In a prosthetic ankle's screw actuator, this piece holds the thrust bearing in its housing, shuts dirt out of the screw, and ends the stroke.

Distances run down from the bearing's lower face, in mm:
- Bearing: outer ring 28 to 35 across, pressing down with up to 8.5 kN. It must be clamped without play.
- Housing: M36 x 1 internal thread, ending at 7.5. Below it, stay within 36 across.
- Nut tube: a sleeve 27 across slides through, sealed by a 27 x 1.5 O-ring. Its collar, 30 across with a 0.3 chamfer round its top edge, rises to 30.7 at full stroke, with up to 5.8 kN.
- Rubber stop: a glued ring, 2 thick, 31.9 inside and 34.6 outside, with two inward tongues 17.7 wide, which the collar meets at 30.7. Metal must stop the collar before 29.5, where the nut reaches the end of its thread.
- Splashes and grease. 150 a year.

To clamp the bearing for certain, the retainer must stop on nothing else, so it is a ring nut without a flange. With 5.6 mm of full thread, half of it metal, 8.5 kN shears it at only about 27 MPa. 7075 is ample and light, and is anodised against the splashes. Thread locker keeps the retainer from working loose.

A skirt of 34.6 mm hangs below, bored 27.6 mm round the sleeve. Its O-ring groove is 29.5 mm across, which squeezes the cord by 0.25 mm.

The skirt ends in a lip 1.5 mm high, slotted 18 mm wide for the rubber's tongues. That leaves two horns. The 2 mm rubber stands 0.5 mm proud of them, so the collar meets rubber first and metal at 30.2 mm. The horns then bear 5,800 N on about 31 mm², or 187 MPa.

Bore, groove and thread are turned in one chucking, so they run true. Two flats, 32 mm across and clear of the housing, take a spanner.

The part in OpenSCAD (millimetres):

```openscad
// Bearing retainer. A ring nut with no flange: it stops on nothing but the thrust bearing's outer ring, which it clamps. Its skirt and wiper shut in the screw, and its horns end the stroke.
// Heights run up from hinge B, the pin at the actuator's lower end; the bearing's lower face, from which the brief measures down, lies at 85.5.

$fn = 96;
eps = 0.01;

LEAN = 7;  // the shank leans forward so far as drawn
SWING = 25;  // each way from upright
LOWER_PIN = [26, -18];  // hinge B in the shank
TRUNNION_Z = 103;  // hinge A above hinge B
TRUNNION = LOWER_PIN + [0, TRUNNION_Z];
TOE_DOWN = SWING + LEAN;

// A point of a side view, turned anticlockwise about the origin.
function turned(point, degrees) =
    let (c = cos(degrees), s = sin(degrees))
    [point[0] * c - point[1] * s, point[0] * s + point[1] * c];

// How far the nut has run out of the actuator at that ankle angle.
function stroke(ankle) = norm(turned(LOWER_PIN, -ankle) - TRUNNION) - TRUNNION_Z;

COLLAR_Z = [28.5, 32.5, 38.5];
SLEEVE_D = 27;
THRUST_Z = 85.5;
STOP_RING = [SLEEVE_D + 0.6, 34.6, 2];  // bore and outside are those of the retainer's skirt
RING_Z = round((COLLAR_Z[2] - stroke(-TOE_DOWN)) * 10) / 10;
SKIRT_Z = RING_Z + STOP_RING[2];
RING_GIVE = 0.5;  // the stop ring gives so far; then the collar lands on the retainer's horns, before the nut reaches the end of its thread
HORN_D = 31.6;
HORN_GAP = 18;
HORN_Z = RING_Z + RING_GIVE;
WIPER_GROOVE = [29.5, SKIRT_Z + 0.8, SKIRT_Z + 2.8];  // diameter, start, end
RETAINER_THREAD = [36, 1, 7];  // diameter, pitch, length
RETAINER_MOUTH = 29.5;
SPANNER = [32, 77];  // across the retainer's flats, and where they end

bore = STOP_RING[0];
skirt = STOP_RING[1];
flats = SPANNER[0];
high = SPANNER[1];

// Half its section: the outside from the top down, then the inside from the bottom up.
module retainer_profile() {
    thread = RETAINER_THREAD[0];
    length = RETAINER_THREAD[2];
    root = WIPER_GROOVE[0];
    start = WIPER_GROOVE[1];
    end = WIPER_GROOVE[2];

    outside = [
        [thread / 2 - 0.7, THRUST_Z],
        [thread / 2, THRUST_Z - 0.7],
        [thread / 2, THRUST_Z - length + 0.7],
        [skirt / 2, THRUST_Z - length],
        [skirt / 2, SKIRT_Z],
        [HORN_D / 2, SKIRT_Z],
        [HORN_D / 2, HORN_Z]
    ];
    inside = [
        [bore / 2 + 0.3, HORN_Z],
        [bore / 2, HORN_Z + 0.3],
        [bore / 2, start],
        [root / 2, start],
        [root / 2, end],
        [bore / 2, end],
        [bore / 2, THRUST_Z - (RETAINER_MOUTH - bore) / 2],
        [RETAINER_MOUTH / 2, THRUST_Z]
    ];
    polygon(concat(outside, inside));
}

module retainer() {
    difference() {
        rotate_extrude() retainer_profile();

        // spanner flats
        for (a = [0, 180])
            rotate([0, 0, a])
                translate([flats / 2, -skirt, SKIRT_Z - eps])
                    cube([skirt, 2 * skirt, high - SKIRT_Z + eps]);

        // gap between the horns, from the skirt's end down
        translate([-skirt, -HORN_GAP / 2, SKIRT_Z])
            mirror([0, 0, 1])
                cube([2 * skirt, HORN_GAP, SKIRT_Z - HORN_Z + eps]);
    }
}

retainer();
```
